An end washer has to hold a belt pulley on its shaft in a linear axis. Make 300 a year.

Datum: the pulley's outer face.
- The pulley has a round seat 14 mm across and 1.2 deep at its centre.
- The shaft ends 1.7 mm below the face, with an M4 thread 10 deep.
- The clamp force of about 2 kN must go into the pulley, never on to the shaft end.
- The belt's teeth reach in to 36.7 mm diameter; keep inside that.
- A belt guard sits close outside, so no screw head may stand proud.
- It turns at up to 3,000 rpm and must stay centred, in dry, dusty air, unpainted.

A round part with a spigot is a simple turning job. Stainless 303 machines freely and needs no coating that the screw head would scrape off.

The flange is 28 mm across, so it bears on the pulley well outside the seat and stays 4 mm clear of the belt's teeth all round. It is 2 mm thick. The spigot, 13.9 mm across, centres the washer in the 14 mm seat with 0.05 mm of radial play.

The spigot has a second job. The cone of an M4 countersunk head needs more than 2 mm of depth; with the 1 mm spigot there are 3 mm, so the head sits flush. The spigot's end still stops 0.7 mm short of the shaft, so all the clamp force goes into the pulley.

CAD program (CadQuery, mm):

```python
"""Pulley washer."""

import cadquery as cq

EDGE_BREAK = 0.3
CLEARANCE = {3: 3.4, 4: 4.5, 5: 5.5}  # ISO 273 medium
COUNTERSINK = {3: 6.72, 4: 8.96}  # ISO 10642 heads
WASHER_D, WASHER_T = 28, 2
SPIGOT_D = 14
SPIGOT_L = 1
SPIGOT_PLAY = 0.1

washer = (
    cq.Workplane("XY")
    .circle(WASHER_D / 2)
    .extrude(WASHER_T)
    .faces(">Z")
    .edges()
    .chamfer(EDGE_BREAK)
)
spigot = (
    cq.Workplane("XY")
    .circle((SPIGOT_D - SPIGOT_PLAY) / 2)
    .extrude(-SPIGOT_L)
    .faces("<Z")
    .edges()
    .chamfer(EDGE_BREAK)
)

result = (
    washer.union(spigot)
    .faces(">Z")
    .workplane(origin=(0, 0, WASHER_T))
    .cskHole(CLEARANCE[4], COUNTERSINK[4], 90)
)
```
